This part carries a robot's tilting wrist. Datum: the tilt axis, y along it, x forward, from the wrist's middle.

At x = −75 it bolts to a shaft: face 57.6 mm across, boss 37.9 × 2, M4 threads at y ±12, z ±19.6. On the axis at −y sits a reducer: flange 48 × 5 from y = −32 to −27, nose 34 across, four M3 on 42. At +y a bearing pin, 27 across with a 39 mm flange seated at y = 26, has three M2.5 on 33. A servo, 25 mm square and 52 long, lies across at x = −55, its face at y = −28, and shifts to tension a belt outside it. Cables come in through the shaft's 34 mm bore, turn behind the servo and pass on the +y side. A cover closes each side, with two 3 mm pegs at x = −48, z = ±21; the one at +y is held by an M3 screw at x = 26, z = 0. To set the joint's zero, a 4 mm pin goes from +y through the fork into the wrist at x = 16, z = −18.

The wrist is 40 wide and 52 high, with a ring 60 across from 47 mm ahead of the axis. It swings 120 degrees both ways. Loads: 26 N m bending at the root, 11 N m from the reducer. Twenty a year.

Both seats on the tilt axis must line up, so the fork is one piece of 6061, milled from a block, with the two seats bored in line.

It is 68 mm wide. The slot is 42 mm, 1 mm clear of the wrist on each side. Its bottom lies 39 mm behind the axis and is bevelled back to about 54 mm above and below; without the bevels the 60 mm ring would hit at 120 degrees.

The solid root holds the servo in a 27 mm wide bay. It bolts to a 3 mm web with slots for tensioning the belt. On the +y side a recess 8 mm deep leaves a way for the cables and a 5 mm wall for the pin.

The root has a 38 mm recess for the shaft's boss. Four screws go in from the slot, each through 7 mm of metal. At 26 N m the two far ones carry about 260 N each, which an M4 holds easily.

CAD program (CadQuery, mm):

```python
"""Fork."""

import math
import cadquery as cq

FOREARM = 258
LINK_HALF = 34
MASTER_D = 4
J5_MASTER = (16, -18)
ROLL_SEAM = 182
FORK_ROOT, FORK_TIP, FORK_R, FORK_DEEP, SLOT_HALF = ROLL_SEAM + 1 - FOREARM, 6, 27, 30, 21
CROTCH = [(-39, 13), (-56, 31)]  # bevelled so that the wrist bends 120 degrees
ROOT_SCREWS = [(y, z) for y in (-12, 12) for z in (-19.6, 19.6)]
J5_MOTOR, J5_MOTOR_Y, J5_SEAT, PIN_PCD, FORK_PEGS = (-55, 0), -28, -32, 33, [(-48, 21), (-48, -21)]
CABLE_COVER_SCREW = (26, 0)
FIT = 0.03
LEAD_IN = 0.4
CLEAR = {1.6: 1.8, 2: 2.4, 2.5: 2.9, 3: 3.4, 4: 4.5, 5: 5.5, 6: 6.6, 8: 9, 10: 11, 12: 13.5}


class Reducer:
    """A closed strain wave unit, housed to order for a slim arm. Its circular spline lies in the flange; the flange's input side is on z = 0, the output looks up."""

    def __init__(self, od, flange, pcd, screws, nose, start=0):
        self.od = od
        self.flange = flange
        self.pcd = pcd
        self.screws = screws
        self.nose = nose  # diameter above the flange
        self.start = start


J5_GEAR = Reducer(od=48, flange=5, pcd=42, screws=4, nose=34, start=45)


class Servo:
    """A square servo motor. Those of the arm are built to order, short, with a thin brake and a kit encoder. Its face lies on z = 0, the shaft looks up."""

    def __init__(self, pilot, pcd, m):
        self.pilot = pilot
        self.pcd = pcd
        self.m = m


WRIST_SERVO = Servo(pilot=16, pcd=25, m=2.5)
CENTRE = (0, 0)


def polar(pcd, count, centre=CENTRE, start=0):
    """Points on a bolt circle."""
    angles = [math.radians(start + 360 * k / count) for k in range(count)]
    return [(centre[0] + pcd / 2 * math.cos(a), centre[1] + pcd / 2 * math.sin(a)) for a in angles]


def level(y):
    """A workplane across y, drawn in x, z; it extrudes towards -y."""
    return cq.Workplane("XZ", origin=(0, y, 0))


def holes(d, centres, start, end):
    """Round cutters along y."""
    return level(start).pushPoints(centres).circle(d / 2).extrude(start - end)


def seat(d, plane, mouth, floor, lead=LEAD_IN):
    """A bore with a lead-in chamfer, along the plane's second axis."""
    profile = [
        (0, mouth),
        (d / 2 + lead, mouth),
        (d / 2, mouth + math.copysign(lead, floor - mouth)),
        (d / 2, floor),
        (0, floor),
    ]
    return cq.Workplane(plane).polyline(profile).close().revolve(360, (0, 0, 0), (0, 1, 0))


gear, servo = J5_GEAR, WRIST_SERVO

# Two circles with their tangents, cut off at the root
lean = (FORK_DEEP - FORK_R) / (FORK_TIP - FORK_ROOT)
up = math.sqrt(1 - lean * lean)
p = (FORK_ROOT + FORK_DEEP * lean, FORK_DEEP * up)
q = (FORK_TIP + FORK_R * lean, FORK_R * up)
fork = (
    level(LINK_HALF)
    .moveTo(p[0], -p[1])
    .lineTo(q[0], -q[1])
    .threePointArc((FORK_TIP + FORK_R, 0), q)
    .lineTo(*p)
    .threePointArc((FORK_ROOT - FORK_DEEP, 0), (p[0], -p[1]))
    .close()
    .extrude(2 * LINK_HALF)
    .cut(cq.Workplane("YZ", origin=(FORK_ROOT, 0, 0)).rect(100, 100).extrude(-50))
)

crotch = [*CROTCH, (50, CROTCH[1][1]), (50, -CROTCH[1][1]), *[(x, -z) for x, z in CROTCH[::-1]]]
fork = fork.cut(level(SLOT_HALF).polyline(crotch).close().extrude(2 * SLOT_HALF))

# Reducer
fork = (
    fork
    .cut(holes(gear.od + 0.5, [CENTRE], -LINK_HALF, J5_SEAT + gear.flange))
    .cut(seat(gear.nose + FIT, "XY", J5_SEAT + gear.flange, -SLOT_HALF))
    .cut(holes(3, polar(gear.pcd, gear.screws, start=gear.start), J5_SEAT, -SLOT_HALF))
)

# Motor bay, with a web that carries the motor
bay_start, bay_end = FORK_ROOT + 2.5, J5_MOTOR[0] + 13.5
web = level(J5_MOTOR_Y).rect(200, 100).extrude(3)
bay = (
    level(LINK_HALF)
    .moveTo((bay_start + bay_end) / 2, 0)
    .rect(bay_end - bay_start, 27)
    .extrude(2 * LINK_HALF)
    .edges("|Y")
    .fillet(6.5)
    .cut(web)
)
fork = fork.cut(bay)

# Slots for the motor's pilot and screws, along which its belt is tightened
fork = fork.cut(
    level(J5_MOTOR_Y).pushPoints([J5_MOTOR]).slot2D(servo.pilot + 2.5, servo.pilot + 0.5).extrude(3)
).cut(
    level(J5_MOTOR_Y)
    .pushPoints(polar(servo.pcd, 4, J5_MOTOR, 45))
    .slot2D(CLEAR[servo.m] + 2, CLEAR[servo.m])
    .extrude(3)
)

fork = (
    fork
    # cable way
    .cut(holes(42, [CENTRE], SLOT_HALF + 5, LINK_HALF))
    .cut(level(LINK_HALF).moveTo(-28, 0).rect(56, 27).extrude(LINK_HALF - SLOT_HALF - 5))
    .cut(seat(27, "XY", SLOT_HALF + 5, SLOT_HALF))
    .cut(holes(2.5, polar(PIN_PCD, 3), SLOT_HALF, SLOT_HALF + 5))
    .cut(holes(3, [CABLE_COVER_SCREW], SLOT_HALF, LINK_HALF))
    .cut(holes(MASTER_D, [J5_MASTER], SLOT_HALF, LINK_HALF))
)
for side in (-1, 1):
    fork = fork.cut(holes(3.3, FORK_PEGS, side * LINK_HALF, side * (LINK_HALF - 4)))

# Root
screws = cq.Workplane("YZ", origin=(FORK_ROOT, 0, 0)).pushPoints(ROOT_SCREWS).circle(CLEAR[4] / 2).extrude(7)
heads = (
    cq.Workplane("YZ", origin=(FORK_ROOT + 7, 0, 0))
    .pushPoints(ROOT_SCREWS)
    .circle(7.5 / 2)
    .extrude(CROTCH[0][0] - FORK_ROOT - 7)
)
fork = fork.cut(seat(38, "YX", FORK_ROOT, FORK_ROOT + 3.5)).cut(screws).cut(heads)

result = fork
```
